A 0.5 kg load rides on the open landing deck of a boat model and must not slide off forward or sideways, though it boards from astern. The deck is a 1.5 mm sheet, 284 mm wide. From the middle of its aft edge, y forward, it has 2.9 mm holes at (±135, 5) for the guard's own feet. Two separate posts at (±135, 283), 2.5 mm thick, end 30.75 mm above the deck and will carry the guard's forward part. Assume the load leans on the middle of one side with 5 N. The guard lives outdoors and wet, and two are made a year.

One bent wire does the whole job: up from an aft foot, forward along the side, across the front, and back down the other side. The stern stays open. A load flatter than about 30 mm could still slip under the wire. It is 2.5 mm 316 wire, which needs no paint in the wet and takes an M2.5 thread on its feet at full diameter.

The wire's axis runs 32 mm above the deck, so its underside rests on the posts' tops, where it is soldered. The front run lies at y 290. With a 5 mm bend radius the side is straight up to y 285, and the posts reach only to 284.25, so they meet straight wire.

The feet go 7 mm below the deck's top, enough for the sheet and a 2 mm nut. The wire has no shoulder, so a second nut on top of the deck clamps each foot, and the thread runs 11 mm up from the foot's end. Leaning on the middle of a side, 5 N is shared by a foot and a post: 2.5 N × 32 mm on the thread's core gives about 110 MPa. The middle of the side bears more: taken as a free span of 278 mm, it bends with 5 N × 278 mm / 4 = 348 N mm, which gives about 230 MPa in the full wire. Soft 316 yields at about 205 MPa, so the wire must be ordered cold-drawn, with a proof stress of at least 350 MPa.

CAD program (FreeCAD, mm):

```python
"""Pad rail."""

import FreeCAD as App
import Part
from FreeCAD import Vector
from math import sin, tan

RAIL_D = 2.5
RAIL_X = 135
RAIL_Y = (5, 290)
RAIL_H = 32
RAIL_BEND = 5
RAIL_FOOT = 7


def rounded(points, radii):
    """The edges of a polyline whose inner corners have these radii."""
    edges = []
    start = points[0]
    for before, corner, after, radius in zip(points, points[1:], points[2:], radii):
        back, on = (before - corner).normalize(), (after - corner).normalize()
        half = back.getAngle(on) / 2
        first, last = (corner + way * (radius / tan(half)) for way in (back, on))
        middle = corner + (back + on).normalize() * (radius / sin(half) - radius)
        edges.append(Part.LineSegment(start, first).toShape())
        edges.append(Part.Arc(first, middle, last).toShape())
        start = last
    return edges + [Part.LineSegment(start, points[-1]).toShape()]


def wire_form(points, diameter, radius):
    points = [Vector(*p) for p in points]
    path = Part.Wire(rounded(points, [radius] * len(points)))
    profile = Part.Wire(Part.makeCircle(diameter / 2, points[0], points[1] - points[0]))
    return path.makePipeShell([profile], True, False)


side = [(RAIL_X, RAIL_Y[0], -RAIL_FOOT), (RAIL_X, RAIL_Y[0], RAIL_H), (RAIL_X, RAIL_Y[1], RAIL_H)]

result = wire_form(side + [(-x, y, z) for x, y, z in side[::-1]], RAIL_D, RAIL_BEND)
Part.show(result)
```
